This is the sounding shell of an outdoor animal bell, with the loop it hangs by. Heights are from the rim.

- **Clapper:** 35 mm ball, swinging from a point 198 mm up, ball centre 173 mm below that. It should first strike at 10 to 15 degrees.
- **Clapper support:** a 6 mm rod up the axis. Its collar, 20 mm square with 3 mm corners, bears upward at 225 mm and must not turn.
- **Cap nut:** bears down at 230.5 mm on a foot 11.5 mm across corners. It is 19 mm wide and 20.5 mm high, lifts 10 mm and leaves forwards.
- **Tether link:** opening 32 x 16 mm, round the hanging loop.

The nut clamps with 2.5 kN. The loop carries 300 N. Stay within 325 mm high, 240 mm wide, 140 mm deep and 6.5 kg. Buyers expect traditional relief ornament. Make 300 a year.

The depth limit rules out a large round mouth, so the shell is a dome flattened by two faces, with a skirt of 213 x 122 mm. The ball reaches the faces at 12 degrees: 173 x sin 12.2° + 17.5 = 54 mm. At the narrow ends it needs 28 degrees, outside the limit.

Lost wax in phosphor bronze reproduces the shallow plait, cord and ribs with the wall. The hollow narrows upward so that its core draws out of the mouth. The wall is 5 mm to hold the mass, and the crown 7.5 mm.

A recess 21 mm square and 2 mm deep stops the collar turning. A 6.6 mm hole clears the rod, and a flat saddle seats the nut. The loop's legs stand 33 mm apart and its underside is at 278 mm, so the nut lifts off and comes out. Its 15 x 13 mm bar passes through the 16 mm link.

The part in build123d (millimetres):

```python
"""Body."""

from build123d import *

ARCH = [(105, 0), (103.5, 70), (99, 120), (87, 170), (65, 205), (38, 223), (0, 231)]  # radius, height
FACE = [(-5, 59.5, 8, 1.5), (50, 59, 8, 1.5), (105, 58, 11, 2),
        (160, 53.5, 14, 2.5), (200, 44.5, 14, 3.5), (240, 26, 14, 4.5)]  # height, half depth, sag, height of the rib
FACE_SPAN = 110  # half the width over which a face sags
PANEL = [(86, -1), (84.5, 70), (80.5, 120), (69, 170), (45, 203), (0, 219)]  # inner edge of the arch rib
RIB_R = 1  # at the root of the rib
WALL, CEILING, CORNER_R = 5, 223, 6  # the hollow and its flat ceiling
SKIRT_H, SKIRT_PROUD, SKIRT_CORNER, EDGE_R = 26, 1.5, 3, 1.5
PLAIT_H, PLAIT_PROUD, PLAIT_ROW, SHOULDER_H = 5.6, 0.5, 1.3, 2
STRAND_L, STRAND_SHORT, STRAND_D, STRAND_PITCH, STRAND_SUNK = 6.5, 3.8, 1.8, 5, 0.35  # short strands carry the plait round the corners
PLAIT_LAY, CORD_LAY = 21, 30  # slant of the strands
CORD_X, CORD_Y = 48, 19  # oval of twisted cord round the loop
LOOP_HALF, LOOP_BAR, LOOP_THICK, LOOP_BEND, LOOP_TOP, FOOT_R = 24, 15, 13, 250, 293, 2
SEAT_W, SEAT_Z, SEAT_DROP, SEAT_SLOPE = 14, 230.5, 2.5, 15  # saddle between the legs, which the cap nut sits on
CROWN_HOLE, KEY_DEPTH, KEY_PLAY = 6.6, 2, 0.5  # clears M6; a square recess under it keys the clapper support's collar
COLLAR_W = 20
COLLAR_R = 3


def arch(rows):
    """An arch on the XZ plane, through rows of half width and height."""
    with BuildSketch(Plane.XZ) as outline:
        with BuildLine():
            curve = Spline([(-x, z) for x, z in rows[:-1]] + rows[::-1], tangents=[(0, 1), (0, -1)])
            Line(curve @ 0, curve @ 1)
        make_face()
    return outline.sketch


def dome(inset=0):
    """The arch turned about the bell's axis."""
    curve = Spline(ARCH, tangents=[(0, 1), (-1, 0)])
    rows = [curve @ (k / 10) + (curve % (k / 10)).rotate(Axis.Z, 90) * inset for k in range(11)]
    with BuildPart() as turned:
        with BuildSketch(Plane.XZ):
            with BuildLine():
                Spline(rows, tangents=[(0, 1), (-1, 0)])
                Polyline(rows[-1], (0, 0), rows[0])
            make_face()
        revolve()
    return turned.part


def lens(depth, sag):
    """A level cut through the two faces."""
    with BuildSketch() as section:
        with BuildLine():
            for side in (1, -1):
                ThreePointArc((-FACE_SPAN, side * (depth - sag)), (0, side * depth), (FACE_SPAN, side * (depth - sag)))
                Line((side * FACE_SPAN, depth - sag), (side * FACE_SPAN, sag - depth))
        make_face()
    return section.sketch


def slab(inset=0, ribs=False):
    """All that lies between the two faces, or between the crests of their ribs."""
    return loft([Pos(0, 0, z) * lens(depth - inset + rib * ribs, sag) for z, depth, sag, rib in FACE])


def mouth(proud):
    """The outline of the skirt or the plait."""
    with BuildSketch() as outline:
        Circle(ARCH[0][0] + proud)
        add(lens(FACE[0][1] + proud, FACE[0][2]), mode=Mode.INTERSECT)
        fillet([v for v in outline.vertices() if abs(v.Y) > 1], SKIRT_CORNER + proud)
    return outline.sketch


def room():
    """The hollow of the bell, with the recess for the clapper support's collar."""
    shapes = dome(WALL), slab(WALL)
    with BuildPart() as hollow:
        add(shapes[0])
        add(shapes[1], mode=Mode.INTERSECT)
        split(bisect_by=Plane.XY.offset(CEILING), keep=Keep.BOTTOM)
        fillet([e for e in hollow.edges() if e.length > CEILING and abs(e.center().Y) > CORD_Y], CORNER_R)
        with BuildSketch(Plane.XY.offset(CEILING)):
            RectangleRounded(COLLAR_W + 2 * KEY_PLAY, COLLAR_W + 2 * KEY_PLAY, COLLAR_R)
        extrude(amount=KEY_DEPTH)
        fillet(hollow.faces().sort_by(Axis.Z)[-1].edges(), KEY_PLAY)
    return hollow.part


def strand(length):
    with BuildPart() as twist:
        with BuildSketch(Plane.XZ):
            Ellipse(length / 2, STRAND_D / 2)
            split(bisect_by=Plane.XZ, keep=Keep.TOP)
        revolve(axis=Axis.X)
    return Pos(0, 0, -STRAND_SUNK) * twist.part


def strands():
    """The herringbone of the plait, and the twisted cord on the crown."""
    laid, long, short = [], strand(STRAND_L), strand(STRAND_SHORT)
    for side in mouth(SKIRT_PROUD + PLAIT_PROUD).edges():
        count = 2 * round(side.length / STRAND_PITCH)
        for k in range(count):
            spot, row = side @ ((k + 0.5) / count), (-1) ** k
            out = (spot - side.arc_center).normalized()
            at = Plane(spot + (0, 0, SKIRT_H + row * PLAIT_ROW), Vector(0, 0, 1).cross(out), out)
            laid.append(at.location * Rot(0, 0, -row * PLAIT_LAY) * (long if side.length > STRAND_L else short))
    oval, crown = Edge.make_ellipse(CORD_X, CORD_Y), dome()
    count = int(oval.length / STRAND_PITCH)
    for k in range(count):
        spot, out = crown.find_intersection_points(Axis(oval @ (k / count) + (0, 0, LOOP_TOP), (0, 0, -1)))[0]
        laid.append(Plane(spot, (oval % (k / count)).cross(out), out).location * Rot(0, 0, 90 + CORD_LAY) * long)
    return laid


def shell():
    """The solid bell above the skirt: each face is sunk inside its arch rib."""
    blank, crests, faces, outline = dome(), slab(ribs=True), slab(), arch(PANEL)
    with BuildPart() as panels:
        extrude(outline, FACE_SPAN, both=True)
        add(faces, mode=Mode.SUBTRACT)
        fillet([e for e in panels.edges() if e.length > CEILING and abs(e.center().Y) < FACE[0][1]], RIB_R)
    with BuildPart() as solid:
        add(blank)
        add(crests, mode=Mode.INTERSECT)
        add(panels.part, mode=Mode.SUBTRACT)
        split(bisect_by=Plane.XY.offset(SEAT_Z), keep=Keep.BOTTOM)
    return solid.part


solid, hollow, ropes = shell(), room(), strands()
skirt, plait, shoulder = mouth(SKIRT_PROUD), mouth(SKIRT_PROUD + PLAIT_PROUD), mouth(-SKIRT_PROUD / 2)
root = CEILING - WALL
with BuildPart() as body:
    extrude(skirt, SKIRT_H)
    extrude(Pos(0, 0, SKIRT_H) * plait, PLAIT_H / 2, both=True)
    loft([Pos(0, 0, SKIRT_H + PLAIT_H / 2) * plait, Pos(0, 0, SKIRT_H + PLAIT_H / 2 + SHOULDER_H) * shoulder])
    add(split(solid, Plane.XY.offset(SKIRT_H), mode=Mode.PRIVATE))
    with BuildLine(Plane.XZ) as loop:
        EllipticalCenterArc((0, LOOP_BEND), LOOP_HALF, LOOP_TOP - LOOP_BAR / 2 - LOOP_BEND, arc_size=180)
        for x in (LOOP_HALF, -LOOP_HALF):
            Line((x, root), (x, LOOP_BEND))
    with BuildSketch(Plane.XY.offset(root)):
        with Locations((LOOP_HALF, 0)):
            Ellipse(LOOP_BAR / 2, LOOP_THICK / 2)
    sweep(path=loop.wire())
    fillet(body.edges(Select.NEW).filter_by_position(Axis.Z, root, SEAT_Z), FOOT_R)
    with BuildSketch(Plane.XZ):
        with Locations((0, SEAT_Z)):
            Trapezoid(2 * LOOP_HALF, SEAT_DROP, SEAT_SLOPE, align=(Align.CENTER, Align.MAX))
        with Locations((0, root)):
            Rectangle(2 * LOOP_HALF, SEAT_Z - SEAT_DROP - root, align=(Align.CENTER, Align.MIN))
    extrude(amount=SEAT_W / 2, both=True)
    add(hollow, mode=Mode.SUBTRACT)
    fillet(body.edges().filter_by_position(Axis.Z, -EDGE_R, EDGE_R), EDGE_R)
    with Locations((0, 0, SEAT_Z)):
        Hole(CROWN_HOLE / 2, SEAT_Z - root)
    add(ropes)

result = body.part
```
